This part joins a robot hand to the robot's wrist. Axes: x toward the thumb, y toward the back of the hand, z toward the fingers.

- Robot: flat face at z = -0.5. Four M3 screws at x 5.5 ± 16, y -1 ± 5; 8 mm spigot at (5.5, -1); 3 mm pin at (13.5, -5.5).
- Hand's frame: flat against y = 8.5, with M2.5 screws at (x, z) = (-3.5, 4.8), (14.5, 4.8), (18.7, 9.7) and (-6.4, 12.3), reaching in up to 7.5 mm.
- Lead liner: 10.4 wide, 4.1 deep, centred on x = 5.5 against the frame.
- Lead clamp: screwed to the frame from the palm side, x -3.5 to 14.5, z 7.9 to 12.3, its screw heads reaching to y = 3.1.
- Palm cover: opening x -14.2 to 25.2, from y = -9.7, corners R3.2. Two posts end at y = -2.6, centred on x = -8.9 (z 11 to 14.6) and 18.9 (z 8.2 to 11.8), and need a face to bear on.
- Above: thumb bracket from z = 12.5 where x > 13.1; a motor from z = 16 elsewhere.

Pressing fingertips bend the joint with 4 N m. Dry indoor use, 200 a year.

Two faces at right angles must be true to each other, one for the robot and one for the frame, so I mill the plate from a block of 6061-T6.

The body is 8 mm thick. That gives the M3 threads 6 mm, two diameters, and leaves 2 mm over them.

The frame's upper screws lie above the body, so two ears rise to z = 15 and 12.2, the second just under the thumb's bracket. They earn their place: with the lower pair alone, 4 N m would pull each screw with 4000 / (2 x 4.8) = 417 N. With all four, the highest takes 4000 x 12.3 / (2 x 4.8² + 9.7² + 12.3²) = 169 N. The ears' front faces stand at y = -2.5, so the cover's posts meet them after 0.1 mm.

The lead notch is 10.6 x 4.2 mm, 0.1 larger than its liner on each side. It leaves 1.3 mm of wall to the pilot hole. Pilot and dowel holes go right through and are reamed.

The model, in build123d:

```python
"""Wrist plate."""

from functools import cache
from build123d import *

FRAME_Y = (8.5, 11)
WRIST_X, WRIST_FRONT, WRIST_T, WRIST_PROUD = (-14, 25), -9.5, 7.5, 0.5  # the wrist face stands proud of the covers
WRIST_BOLTS, WRIST_CENTRE, WRIST_DOWEL, WRIST_PILOT, BOLT_THREAD = (32, 10), (5.5, -1), (13.5, -5.5), 8, 6
WRIST_EARS, EAR_FRONT = [(WRIST_X[0], -3.8, 15), (14.8, 23, 12.2)], -2.5  # x from, x to, top: they take a second row of screws
WRIST_SCREWS, EAR_SCREW, WRIST_THREAD = [(-3.5, 4.8), (14.5, 4.8), (18.7, 9.7)], (-6.4, 12.3), 8.4
LEAD_X = 5.5
LEAD_NOTCH = (10.6, 4.2)
NOTCH_R = 1.6
LOW = (Align.CENTER, Align.CENTER, Align.MIN)


def along_y(x, y, z, way=1):
    """A place whose z points along +y (way 1) or -y."""
    return Pos(x, y, z) * Rot(-90 * way, 0, 0)


def wrist_outline(back, grow=0):
    with BuildSketch() as outline:
        with Locations((WRIST_X[0] - grow, WRIST_FRONT - grow)):
            Rectangle(WRIST_X[1] - WRIST_X[0] + 2 * grow, back - WRIST_FRONT + 2 * grow, align=Align.MIN)
        fillet(outline.vertices().group_by(Axis.Y)[0], 3 + grow)
    return outline.sketch


def wrist_bolts():
    return [(WRIST_CENTRE[0] + i * WRIST_BOLTS[0] / 2, WRIST_CENTRE[1] + j * WRIST_BOLTS[1] / 2) for i in (1, -1) for j in (1, -1)]


@cache
def make_wrist_plate():
    """The face for the arm's adapter: a pilot hole, a dowel hole and four threads. The leads leave through it, into the hollow wrist."""
    with BuildPart() as plate:
        with BuildSketch(Plane.XY.offset(-WRIST_PROUD)):
            add(wrist_outline(FRAME_Y[0]))
            with Locations((LEAD_X, FRAME_Y[0])):
                RectangleRounded(LEAD_NOTCH[0], 2 * LEAD_NOTCH[1], NOTCH_R, mode=Mode.SUBTRACT)
            with Locations(WRIST_CENTRE):
                Circle(WRIST_PILOT / 2, mode=Mode.SUBTRACT)  # 8 H7
            with Locations(WRIST_DOWEL):
                Circle(1.5, mode=Mode.SUBTRACT)  # 3 H7
        extrude(amount=WRIST_T + WRIST_PROUD)
        for x0, x1, top in WRIST_EARS:
            with Locations((x0, EAR_FRONT, WRIST_T)):
                Box(x1 - x0, FRAME_Y[0] - EAR_FRONT, top - WRIST_T, align=Align.MIN)
        with Locations(*[(x, y, -WRIST_PROUD) for x, y in wrist_bolts()]):
            Cylinder(1.5, BOLT_THREAD, align=LOW, mode=Mode.SUBTRACT)  # M3
        with Locations(*[along_y(x, FRAME_Y[0], z, -1) for x, z in [*WRIST_SCREWS, EAR_SCREW]]):
            Cylinder(1.25, WRIST_THREAD, align=LOW, mode=Mode.SUBTRACT)  # M2.5
    return plate.part


result = make_wrist_plate()
```
